- The part is the load-carrying layer of a display figure's left leg, with the body's sheet-metal wall bolted against its inner face.
- Datum: bottom of the heel; lengths run forward, heights up.
- Wall: flat, from height 72 upward. Two M5 bolts enter it at (16, 184) and (88, 184). The leg must shift 2 mm any way on them before tightening.
- A rivet head, 6 mm across and 1 mm high, stands out of the wall at (68, 88).
- Board below: a 6 mm dowel glued 10 mm up into this layer at 65, and a 4.2 mm tapping screw reaching 24.5 mm up at 120.
- A layer lies on each side of the foot; two 3.5 mm screws pass through at (12, 13) and (145, 51).
- An arm begins at height 219 above it.
- Load: up to 100 N down through the bolts.
- One a year, indoors.

Foot and post are one piece here, so the bolts' load reaches the board without crossing a joint. The layer is routed from 19 mm pine: a foot 166 mm long and 70 mm high, and a post about 100 mm wide rising to 203 mm. That leaves 14.5 mm of wood above the bolt holes and a gap of 16 mm below the arm.

The two bolt holes are 9 mm, which gives an M5 bolt its 2 mm of shift each way. The rivet head needs the same freedom, so its relief is 10 mm across and 3 mm deep: (10 − 6) / 2 = 2 mm.

In the sole are a 6.1 mm dowel hole, 10 mm deep, and a 2.9 mm pilot, 28 mm deep. Both are drilled in a jig at mid-thickness. The two foot screws pass through 3.9 mm holes so that they draw the layers together.

CAD program (build123d, mm):

```python
"""Left leg middle."""

from build123d import *

DOWEL_HOLE = 6.1
CLEAR = {2.9: 3.2, 3.5: 3.9, 4: 4.5, 5: 5.5}
FLOAT_HOLE = 9
PILOT = {2.9: 2.3, 3.5: 2.4, 4: 2.8, 4.2: 2.9}
SOLE_PILOT_DEPTH = 28
PINE = 19
FOOT_H = 72
LEFT_HEEL = (197, 20)
LEFT_FOOT_L, LEFT_INSTEP = 166, 70
LEFT_FOOT = [(0, 0, 1), (LEFT_FOOT_L, 0, 1), (LEFT_FOOT_L, LEFT_INSTEP, 2)]
LEFT_MIDDLE = [*LEFT_FOOT, (101, LEFT_INSTEP, 5), (99, 203, 6), (0, 203, 10)]
LEFT_LEG_SCREWS = [(12, 13), (145, 51)]
LEFT_SOLE_SCREWS = {"middle": 120, "outer": 45}
SOLE_DOWEL_Y = -45
SOLE_DOWEL_DEPTH = 10
RIVET_RELIEF_D, RIVET_RELIEF_DEPTH = 10, 3
MID_Y = -3
RIVET_ACROSS = 45
LEFT_X = LEFT_HEEL[0] - 2 * PINE
FLOOR_RIVET_UP = 15
LEFT_HIP_BOLTS = [(4, 184), (-68, 184)]  # y, z


def frame(origin, x_dir=(1, 0, 0), z_dir=(0, 0, 1)):
    return Plane(origin, x_dir, z_dir).location


def seat(place, point, out):
    """Where a screw or rivet bears: at point on place, with its head toward out."""
    return place * Plane(point, z_dir=out).location


def within(place, seats):
    return [place.inverse() * s for s in seats]


def points_on(place, seats):
    return [(s.position.X, s.position.Y) for s in within(place, seats)]


SIDES = (-1, 1)
LEFT_LAYERS = {name: frame((LEFT_HEEL[0] - k * PINE, LEFT_HEEL[1], 0), (0, -1, 0), (-1, 0, 0))
               for k, name in enumerate(("outer", "middle", "block"))}
LEFT_WALL = frame((LEFT_X, MID_Y, FOOT_H), (0, 0, 1), (-1, 0, 0))
LEFT_FLOOR_RIVETS = [seat(LEFT_WALL, (FLOOR_RIVET_UP + 1, side * RIVET_ACROSS, 0), (0, 0, -1)) for side in SIDES]
LEFT_HIP_SEATS = [seat(Pos(), (LEFT_HEEL[0], *p), (1, 0, 0)) for p in LEFT_HIP_BOLTS]
LEFT_DOWEL_AT = LEFT_HEEL[1] - SOLE_DOWEL_Y


def outline(corners, plane=Plane.XY):
    """A closed outline through (u, v, radius) corners."""
    with BuildSketch(plane) as shape:
        with BuildLine():
            FilletPolyline([c[:2] for c in corners], radius=[c[2] for c in corners], close=True)
        make_face()
    return shape.sketch


with BuildPart() as layer:
    extrude(outline(LEFT_MIDDLE), PINE)
    with Locations(*LEFT_LEG_SCREWS):
        Hole(CLEAR[3.5] / 2, PINE)
    with Locations(*points_on(LEFT_LAYERS["middle"], LEFT_HIP_SEATS)):
        Hole(FLOAT_HOLE / 2, PINE)
    with Locations(*within(LEFT_LAYERS["middle"], LEFT_FLOOR_RIVETS[:1])):
        Hole(RIVET_RELIEF_D / 2, RIVET_RELIEF_DEPTH)
    with Locations(Plane.XZ * Pos(LEFT_SOLE_SCREWS["middle"], PINE / 2)):
        Hole(PILOT[4.2] / 2, SOLE_PILOT_DEPTH)
    with Locations(Plane.XZ * Pos(LEFT_DOWEL_AT, PINE / 2)):
        Hole(DOWEL_HOLE / 2, SOLE_DOWEL_DEPTH)

result = layer.part
```
